An oven drawer must stop after 225 mm of travel, even when someone pulls its handle with 200 N. Two lugs do this, one on each side of the tray, by catching behind the steel plate round the oven's mouth. Each takes 100 N. One design should serve both sides.

Take the tray's side face and the rear face of the mouth plate, with the drawer fully open, as datums. The tray wall is 1 mm thick and 30 mm high. It has two 4.5 mm holes for M4 screws, 13 and 27 mm in front of the plate's rear face, 19 mm above the tray's underside. The edge of the mouth lies 7.5 mm out from the tray, and the chamber's wall 12 mm out.

The lugs are fitted last, with the drawer already in the oven, when only the inside of the tray is easy to reach. They live at up to 280 °C in flux fumes. We build 4,000 a year.

Each lug has to reach into the mouth beside the tray and still catch behind its edge. I make it an L of 2 mm stainless 304, laser cut and folded, which suits the heat, the flux and 4,000 a year.

The ear reaches 10 mm from the tray. That laps the mouth plate by 2.5 mm and stays 2 mm clear of the chamber wall. It is 20 mm high, so 100 N at a lever of 8 mm gives 100 x 8 / (20 x 2² / 6) = 60 MPa at the bend, well below the yield of 304.

The leg runs 35 mm along the tray. The load tries to lift its front end; the front screw alone, 25 mm from the heel, would hold that with 100 x 8.75 / 25 = 35 N. Both holes are tapped M4, so the screws go in from inside the tray and no nut is needed outside. The lug is symmetrical about its mid-height, so it turns over to fit the other side. The leg's front corners are rounded to 5 mm.

CAD program (FreeCAD, mm):

```python
"""Stop lug. It lies on the tray's side at x = 0; its ear catches behind the mouth plate.

y = 0 is the ear's rear face, 2 mm behind the plate's rear face when the drawer is fully open.
z = 0 is the lug's mid-height, 19 mm above the tray's underside.
"""

import math

import FreeCAD as App
import Part
from FreeCAD import Vector

ARM_T = 2
LUG_L = 35
LUG_H = 20
LUG_HOLES = (15, 29)  # from its rear end
LUG_EAR = 10

# Section of the bent strip, with an inside radius of ARM_T
z = -LUG_H / 2
r_in = ARM_T
r_out = r_in + ARM_T
centre = Vector(r_out, -r_out, z)
to_mid = Vector(-math.sqrt(0.5), math.sqrt(0.5), 0)

ear_outer = Vector(LUG_EAR, 0, z)
ear_inner = Vector(LUG_EAR, -ARM_T, z)
arm_outer = Vector(0, -LUG_L, z)
arm_inner = Vector(ARM_T, -LUG_L, z)
outer_start = centre + Vector(0, r_out, 0)
outer_end = centre + Vector(-r_out, 0, 0)
inner_start = centre + Vector(-r_in, 0, 0)
inner_end = centre + Vector(0, r_in, 0)

section = Part.Wire([
    Part.LineSegment(ear_outer, outer_start).toShape(),
    Part.Arc(outer_start, centre + to_mid * r_out, outer_end).toShape(),
    Part.LineSegment(outer_end, arm_outer).toShape(),
    Part.LineSegment(arm_outer, arm_inner).toShape(),
    Part.LineSegment(arm_inner, inner_start).toShape(),
    Part.Arc(inner_start, centre + to_mid * r_in, inner_end).toShape(),
    Part.LineSegment(inner_end, ear_inner).toShape(),
    Part.LineSegment(ear_inner, ear_outer).toShape(),
])
lug = Part.Face(section).extrude(Vector(0, 0, LUG_H))

# Round the two corners at the arm's free end
corners = [
    e for e in lug.Edges
    if abs(e.CenterOfMass.y + LUG_L) < 0.01 and abs(abs(e.CenterOfMass.z) - LUG_H / 2) < 0.01
]
lug = lug.makeFillet(5, corners)

for y in LUG_HOLES:
    lug = lug.cut(Part.makeCylinder(4 / 2, ARM_T + 2, Vector(-1, -y, 0), Vector(1, 0, 0)))  # M4

result = lug
Part.show(result)
```
